The moving part of a 700 bar overload valve, 600 a year. Measure from the seat, the sharp edge of a 1.5 mm hole at the bottom of an 8.5 mm bore.

A spring of 1.5 mm wire and 8 mm outside diameter holds your part shut with 124 N. At that load it is 26.2 mm long, and it presses against an adjusting screw whose face is 29.9 mm above the seat. The screw can be turned 2.3 mm further in, and even then the part must be free to lift. When it opens, oil has to get past it to a spill hole in the bore, 6 mm above the seat. It should seal again after each opening, in clean mineral oil.

A 60° cone centres itself in the hole and seals on a thin line. The whole 124 N rests on that line each time the valve shuts, so the part is O1 tool steel, turned from rod, hardened, and ground on the cone.

The cone starts at 0.6 mm, well inside the 1.5 mm hole, and its tip sits 0.8 mm below the seat. The spring's length puts the flange's upper face 3.7 mm above the seat. The flange is 7 mm across: enough for the spring's inner part to stand on, with 0.75 mm left all round for the oil.

A 4.5 mm stem runs up inside the spring, which is 5 mm clear, and keeps the long coil straight. The stem ends 27.2 mm above the seat. That allows 2.7 mm of lift at the normal setting, and 0.4 mm with the screw turned fully in.

The model, in OpenSCAD:

```openscad
// Overload poppet.

$fn = 96;

POPPET_D = 7;
POPPET_TIP = 0.6;
POPPET_CONE = 3;
POPPET_FLANGE = 1.5;
POPPET_STEM = 4.5;
POPPET_L = 28;
POPPET_CHAMFER = 0.5;

// The (radius, z) contour of the poppet, closed along the axis.
// z runs up from the tip, which is 0.8 mm below the seat when the valve is shut.
POPPET = [
    [0, 0],
    [POPPET_TIP / 2, 0],
    [POPPET_TIP / 2 + POPPET_CONE * tan(30), POPPET_CONE],
    [POPPET_D / 2, POPPET_CONE],
    [POPPET_D / 2, POPPET_CONE + POPPET_FLANGE],
    [POPPET_STEM / 2, POPPET_CONE + POPPET_FLANGE],
    [POPPET_STEM / 2, POPPET_L - POPPET_CHAMFER],
    [POPPET_STEM / 2 - POPPET_CHAMFER, POPPET_L],
    [0, POPPET_L]
];

rotate_extrude()
    polygon(POPPET);
```
